This part ties a robot's arm to the gear that swings it fore and aft. Ten a year, one per shoulder, indoors.

The origin is on the gear's axis, at the face of its output hub; outward is away from the trunk.

- Hub: a 5.98 mm spigot, 2 mm long; four M2 threads on a 15 mm circle, 60° and 120° to each side of straight up; two 1.5 mm pins on a 10 mm circle, straight above and below the axis.
- Two upright arm plates, 24 mm ahead of and behind the axis. Each has 3.4 mm holes 4 mm outward, 11 above and 11 below the axis.
- End stop: a hardened dowel, 6 x 40 mm, sits in this part 22 mm below the axis, flush with its outer side and pointing inward. It strikes screw heads that stand 29 to 33 mm inward of the hub's face.
- A motor begins 13 mm outward.

The gear gives 4.8 N m at most, also against the stop.

The dowel decides the thickness. At 4.8 N m it is struck with 4.8 / 0.022 = 218 N, about 30 mm in front of this part, and tries to lever itself out of its hole. In an 8 mm block the hole's 0.4 mm lead-in and the dowel's 1.2 mm chamfer leave 6.4 mm to hold it, and the pressure at the hole's edge comes to about 185 MPa. In 5 mm it would pass the 276 MPa at which 6061-T6 yields.

So the part is an 8 mm block of that alloy, 48 mm long to fill the space between the arm plates and 32 mm high. A lobe reaches down to 29 mm below the axis and leaves 4 mm of metal under the dowel. Its hole is 5.98 mm, so the dowel is a press fit.

A 6 mm bore centres the block on the hub. The pins carry the torque and the four M2 screws hold the faces together. Each end has two M3 threads, 8 mm deep, for the arm plates.

It is milled, because bores and end threads must stay square to each other, and anodised black.

The part in OpenSCAD (millimetres):

```openscad
// Shoulder base. On the pitch hub: x up, y fore and aft, z inward from where the hub bears; the block lies at negative z.

$fn = 96;
eps = 0.01;

PITCH = 0.5;  // M3
CLEAR = 2.4;  // clearance holes, M2
LEAD = 0.4;  // lead-in chamfers
PIN_LEAD = 0.2;  // at the pins of a hub
EDGE_TAP = 8;  // depth of the threads in a plate's edge

// Output hub of the arm gear
pilot = 6;
out_circle = 15;
pin = 1.5;
pin_circle = 10;
// four screws hold a link on its hub; two spring pins run through flexspline, disc, hub and link, and carry the torque
OUT_ANGLES = [60, 120, 240, 300];
PIN_ANGLES = [0, 180];

// Shoulder stop
stop_pin = 6;
stop_hole = 5.98;  // the hole is reamed under size, so that the pin is tight
stop_radius = 22;

SHOULDER_BASE = 8;
SHOULDER_HIGH = 32;
SHOULDER_Y = 24;
SHOULDER_SCREWS = [-11, 11];

half = SHOULDER_HIGH / 2;
lobe = stop_radius + stop_pin + 1;
lobe_root = 12;  // half widths of the lobe, at the block and at its end
lobe_end = 5;
round = 6;

function arc(centre, r, from, to, steps = 24) =
    [for (i = [0:steps]) let (a = from + (to - from) * i / steps) centre + r * [cos(a), sin(a)]];

module outline() {
    turn = atan2(lobe - half, lobe_root - lobe_end);
    leg = round * tan(turn / 2);  // from a corner to the end of its arc
    root = [-half - round, lobe_root + leg];
    tip = [-lobe + round, lobe_end - leg];
    polygon(concat(
        [[half, -SHOULDER_Y], [half, SHOULDER_Y], [-half, SHOULDER_Y]],
        arc(root, round, 0, -turn),
        arc(tip, round, 180 - turn, 180),
        arc([tip[0], -tip[1]], round, 180, 180 + turn),
        arc([root[0], -root[1]], round, turn, 0),
        [[-half, -SHOULDER_Y]]
    ));
}

// A hole down from the origin, with a lead-in if one is given.
module drill(d, depth, lead = 0) {
    translate([0, 0, -depth])
        cylinder(d = d, h = depth + eps);
    if (lead > 0)
        translate([0, 0, -lead])
            cylinder(r1 = d / 2, r2 = d / 2 + lead + eps, h = lead + eps);
}

// Blind threads, drilled three pitches deeper.
module tap(d, depth) {
    drill(d, depth);
    drill(d - PITCH, depth + 3 * PITCH);
}

module around(circle, angles) {
    for (a = angles)
        translate([circle / 2 * cos(a), circle / 2 * sin(a), 0])
            children();
}

// Pilot bore, screw and pin holes for an output hub.
module hub_seat(thick) {
    drill(pilot, thick + eps, LEAD);
    around(out_circle, OUT_ANGLES) drill(CLEAR, thick + eps);
    around(pin_circle, PIN_ANGLES) drill(pin, thick + eps, PIN_LEAD);
}

difference() {
    translate([0, 0, -SHOULDER_BASE])
        linear_extrude(height = SHOULDER_BASE)
            outline();
    translate([-stop_radius, 0, 0])
        drill(stop_hole, SHOULDER_BASE + eps, LEAD);
    hub_seat(SHOULDER_BASE);
    for (side = [-1, 1], u = SHOULDER_SCREWS)
        translate([u, side * SHOULDER_Y, -SHOULDER_BASE / 2])
            rotate([-side * 90, 0, 0])
                tap(3, EDGE_TAP);
}
```
